Carries one phase, 125 A, from the lowest busbar's contact to a breaker's top terminal. Measure from the breaker's back plane and its top end face.

- Start: welded onto a stack of copper leaves whose rear face lies 5.4 mm behind the plane. The leaves end 120.5 mm below the end face, and an overlap of 8 to 9 mm is wanted.
- End: a tongue 12 x 3 mm, pointing down into the terminal. Its near face is 20 mm in front of the plane, and it reaches 14.5 mm below the end face.
- Way through: a channel 17 mm wide behind the plane, then an opening 15 mm wide, from 2 to 22.5 mm above the end face.
- Fault: 18 kA peak, with the next phase 30 mm away; sideways supports 25.5, 55.5 and 85.5 mm below the end face.
- Heat should stay low. Air is dry.
- 20,000 a year.

The terminal fixes the thickness at 3 mm, so one flat copper strip can run the whole way without a joint. Its width is 14 mm, which the 15 mm opening allows: 42 mm² and 3.0 A/mm². Only the last part narrows to the terminal's 12 mm, at 3.5 A/mm².

The run is straight for 128.5 mm. Two 90 degree bends then take it forward through the opening and back down into the breaker. Their inner radius is 3 mm, one thickness, which soft enough copper takes and which keeps the riser close to the breaker's end face.

In a fault the pull is 2 × 10⁻⁷ × 18,000² / 0.03 = 2,160 N/m. The first 43 mm, below the lowest support, bend edgewise the most: 2.2 × 43² / 2 = 2,030 N·mm, or 21 MPa, so the strip itself is no concern.

It is trimmed, cropped and bent from ETP copper strip, with the start left flat and open for the weld, and tinned after welding.

CAD program (FreeCAD, mm):

```python
"""Long conductor. Runs from its contact's leg to the top end and out through the front, where it narrows to the tongue.

Here y points up and z to the rear; the breaker's back plane is at z = -25 and its top end face at y = 126.5.
"""

import math

import FreeCAD as App
import Part
from FreeCAD import Vector

BAR_PITCH = 60
LANE_PITCH, MID_WALL_Y = 30, 8
POLES = [(i * LANE_PITCH, MID_WALL_Y + i * BAR_PITCH) for i in (-1, 0, 1)]
LENGTH = 200
FRONT_Z = -25
RAIL_Z = -22
COPPER_W, COPPER_T, COPPER_R, LAP_Y = 14, 3, 3, -2.5
RISER_Y = 77
TONGUE_HEIGHT = 20
TONGUE_L = 17
TONGUE_W = 12
NECK_Z = -34
TONGUE_Z = FRONT_Z - TONGUE_HEIGHT
COPPER_BENDS = ((-90, COPPER_R), (-90, COPPER_R))
CREEPAGE = 14
HOOD_Z = TONGUE_Z - COPPER_T - CREEPAGE
CONTACT_T = 0.8
COPPER_LEAVES = 3
LAP_T = COPPER_LEAVES * CONTACT_T
COPPER_Z = RAIL_Z + LAP_T
COPPER_START = (LAP_Y, COPPER_Z + COPPER_T / 2)


def strip(start, flats, bends, t, width, heading=180):
    """A bent strip, whose middle line begins at start (y, z)."""
    axis = Vector(1, 0, 0)
    along = App.Rotation(axis, heading).multVec(Vector(0, 1, 0))
    corners = [(-width / 2, -t / 2), (width / 2, -t / 2), (width / 2, t / 2), (-width / 2, t / 2)]
    section = Part.Face(Part.makePolygon([Vector(x, 0, z) for x, z in corners + corners[:1]]))
    section.rotate(Vector(0, 0, 0), axis, heading)
    section.translate(Vector(0, *start))

    pieces = [section.extrude(along * flats[0])]
    section.translate(along * flats[0])
    for (angle, radius), length in zip(bends, flats[1:]):
        centre = section.CenterOfMass + axis.cross(along) * math.copysign(radius + t / 2, angle)
        pieces.append(section.revolve(centre, axis, angle))
        section.rotate(centre, axis, angle)
        along = App.Rotation(axis, angle).multVec(along)
        pieces.append(section.extrude(along * length))
        section.translate(along * length)
    return pieces[0].multiFuse(pieces[1:]).removeSplitter()


def conductor_flats(pole):
    """Run, riser and tongue."""
    return RISER_Y - COPPER_R - POLES[pole][1] - LAP_Y, COPPER_Z - TONGUE_Z - 2 * COPPER_R, TONGUE_L - COPPER_R


pole = 0

neck, edge = TONGUE_W / 2, COPPER_W / 2
conductor = strip(COPPER_START, conductor_flats(pole), COPPER_BENDS, COPPER_T, COPPER_W, heading=0)
outline = [(edge, NECK_Z), (neck, NECK_Z + neck - edge), (neck, HOOD_Z), (edge, HOOD_Z), (edge, NECK_Z)]
profile = Part.Face(Part.makePolygon([Vector(x, -LENGTH, z) for x, z in outline]))
notch = profile.extrude(Vector(0, 2 * LENGTH, 0))
conductor = conductor.cut(notch).cut(notch.mirror(Vector(0, 0, 0), Vector(1, 0, 0)))

result = conductor.removeSplitter()
Part.show(result)
```
